Fingers release and withdraw a pluggable optical module by this lever. It turns on two pins, 1.5 mm in diameter and 0.7 mm long, on cheeks 12.3 mm apart; all heights are from their axis. Closed, it must leave the fibre ports in front free and pass under the nose, whose underside is at −5.4 mm as far back as a step 2.45 mm behind the axis, which stops the closed lever. A latch rests on it at +1.4 mm on both sides, just outside the cheeks, and has to be lifted 1.0 mm by a swing of about 90° forward. The open lever then serves as the handle, for a 12.5 N pull. Ridges 0.17 mm high on the cheeks, 2 mm from the axis and 18° forward of straight below it, are there to hold it closed against a finger force of 3 to 10 N. Neighbouring modules stand at 14.25 mm pitch, and we build 100,000 modules a year.

With 14.25 mm between modules there is room only for sheet outside the cheeks: half-hard stainless steel 304, 0.5 mm, bent to a U 13.8 mm wide in a progressive die. The arms spring over the pins, into 1.6 mm holes.

Each arm's head is its own cam. Its top is 1.4 mm above the axis and its front edge 2.4 mm ahead, so a quarter turn gives the 1.0 mm lift. Closed, the latch rests on the flat top and doesn't push the lever open.

The crossbar passes below the nose and carries a 6 mm finger tab, bent down by 1.2 mm, which also stiffens its middle. Beside the tab, 12.5 N gives 6.25 × 3.65 = 23 N·mm on 0.117 mm³, or 195 MPa; this strip yields at 760. A 0.2 mm pip embossed in each arm overlaps its ridge by 0.12 mm. The click is estimated at 4 N, to be tested.

CAD program (FreeCAD, mm):

```python
"""Bail."""

import FreeCAD as App
import Part
from FreeCAD import Vector

PLAY = 0.1
PIN_Z = 6.3
PIN_D = 1.5
BAIL_T = 0.5
BAIL_R = 0.5
BAIL_W = 13.8
CAM_LOW = 1.4
CAM_HIGH = 2.4
BAR_X, BAR_END = -0.4, 2.4
BAIL_ARM = [(BAR_X, BAIL_T - PIN_Z, 0), (-CAM_HIGH, -3.7, 4), (-CAM_HIGH, CAM_LOW, 0.5), (CAM_LOW, CAM_LOW, CAM_LOW), (CAM_LOW, -3.2, 6), (BAR_END, BAIL_T - PIN_Z, 0)]
TAB_W, TAB_X, TAB_H = 6, -1.3, 1.2  # a finger tab, which also stiffens the crossbar
PIP_R = 2
PIP_D = 0.6
PIP_H = 0.2


def prism(plane, corners, width):
    """A prism from corners (u, v, radius), centred on the plane."""
    if plane == "YZ":
        normal = Vector(1, 0, 0)
        points = [Vector(0, u, v) for u, v, _ in corners]
    else:
        normal = Vector(0, 1, 0)
        points = [Vector(u, 0, v) for u, v, _ in corners]
    face = Part.Face(Part.makePolygon(points + points[:1]))
    face.translate(normal * (-width / 2))
    body = face.extrude(normal * width)
    for middle, (_, _, radius) in zip(points, corners):
        if radius:
            edge = min(body.Edges, key=lambda e: e.CenterOfMass.distanceToPoint(middle))
            body = body.makeFillet(radius, [edge])
    return body


# the bent sheet: a crossbar between two arms
outer, inner = BAIL_W / 2, BAIL_W / 2 - BAIL_T
sheet = prism(
    "YZ",
    [
        (-outer, CAM_LOW, 0),
        (-outer, -PIN_Z, BAIL_R + BAIL_T),
        (outer, -PIN_Z, BAIL_R + BAIL_T),
        (outer, CAM_LOW, 0),
        (inner, CAM_LOW, 0),
        (inner, BAIL_T - PIN_Z, BAIL_R),
        (-inner, BAIL_T - PIN_Z, BAIL_R),
        (-inner, CAM_LOW, 0),
    ],
    4 * CAM_HIGH,
)
arm = prism("XZ", [*BAIL_ARM, (BAR_END, -PIN_Z, 0), (BAR_X, -PIN_Z, 0)], 2 * BAIL_W)
pin = Part.makeCylinder((PIN_D + PLAY) / 2, 2 * BAIL_W, Vector(0, -BAIL_W, 0), Vector(0, 1, 0))
tab = prism(
    "XZ",
    [
        (BAR_X, BAIL_T - PIN_Z, 0),
        (TAB_X - BAIL_T / 2, BAIL_T - PIN_Z, BAIL_R + BAIL_T),
        (TAB_X - BAIL_T / 2, -PIN_Z - TAB_H, 0),
        (TAB_X + BAIL_T / 2, -PIN_Z - TAB_H, 0),
        (TAB_X + BAIL_T / 2, -PIN_Z, BAIL_R),
        (BAR_X, -PIN_Z, 0),
    ],
    TAB_W,
)
bail = sheet.common(arm).cut(pin).fuse(tab).removeSplitter()

for side in (-1, 1):  # the detent's dimples
    dimple = Part.makeCone(
        PIP_D / 2 + PIP_H,
        PIP_D / 2,
        PIP_H,
        Vector(0, side * BAIL_W / 2, -PIP_R),
        Vector(0, -side, 0),
    )
    bail = bail.fuse(dimple.translated(Vector(0, -side * BAIL_T, 0))).cut(dimple)

result = bail.removeSplitter()
Part.show(result)
```
